- Pushes one jaw of a small air gripper shut; a spring sends it home.
- Datum: the middle of the housing, measured along the bore.
- Cylinder: hard anodised aluminium, 11.97 mm after coating, greased. A web with a 9 mm hole ends it 0.5 mm from the datum.
- Jaw: a cam of 2 mm radius, about 8 mm wide, touches the outer end at 7.2 mm when home, 1.2 to 1.8 mm off the bore's axis. It stays in contact over a 5.5 mm stroke.
- Seal: bought nitrile lip seal, 12 x 8 x 2.4 mm, lips toward the datum.
- Pressure up to 8 bar, so 90 N. The return force is only about 5 N.
- 5 to 60 °C, 5 million strokes.
- Two per gripper, 3,000 a year.

With 5 N to bring it home, the piston must slide freely. Acetal does so on a greased, hard anodised bore, and is light. At 11.9 mm it has 0.07 mm of gap. From 20 to 60 °C it outgrows the bore by about 0.04 mm, so it stays free.

The cam and the web fix the length: 6.6 mm, with 0.1 mm left at the web. The groove is 8 mm across at its floor and 2.65 mm wide, which gives the seal 0.25 mm of room. A 1 mm land holds the seal on the pressure side. The longer land, nearly 3 mm, is on the cam's side and helps guide the piston against the off-centre push.

The outer end is a plain flat, so the piston may turn freely under the cam. Line contact there peaks near 80 MPa at 8 bar, so wear must be tested.

Lands and groove are turned from rod in one chucking; the pushing end is faced after.

The part in FreeCAD (millimetres):

```python
"""Piston. z = 0 is its inner end, 0.6 mm from the datum when home; z runs outward, to the cam."""

import FreeCAD as App
import Part
from FreeCAD import Vector

BREAK = 0.3                     # chamfer at the inner end, which enters the bore first
LEAD = 0.5                      # chamfer at the outer end, under the cam
PISTON_D, PISTON_L = 11.9, 6.6
GROOVE_D, GROOVE_Z, GROOVE_W = 8, 1, 2.65


def section(points):
    """Half the section of a round piece about z, from (radius, z) points."""
    corners = [Vector(x, 0, z) for x, z in points]
    return Part.Face(Part.makePolygon(corners + corners[:1]))


r = PISTON_D / 2
half = section([(0, 0), (r - BREAK, 0), (r, BREAK),
                (r, GROOVE_Z), (GROOVE_D / 2, GROOVE_Z),
                (GROOVE_D / 2, GROOVE_Z + GROOVE_W), (r, GROOVE_Z + GROOVE_W),
                (r, PISTON_L - LEAD), (r - LEAD, PISTON_L), (0, PISTON_L)])
piston = half.revolve(Vector(0, 0, 0), Vector(0, 0, 1), 360)

result = piston
Part.show(result)
```
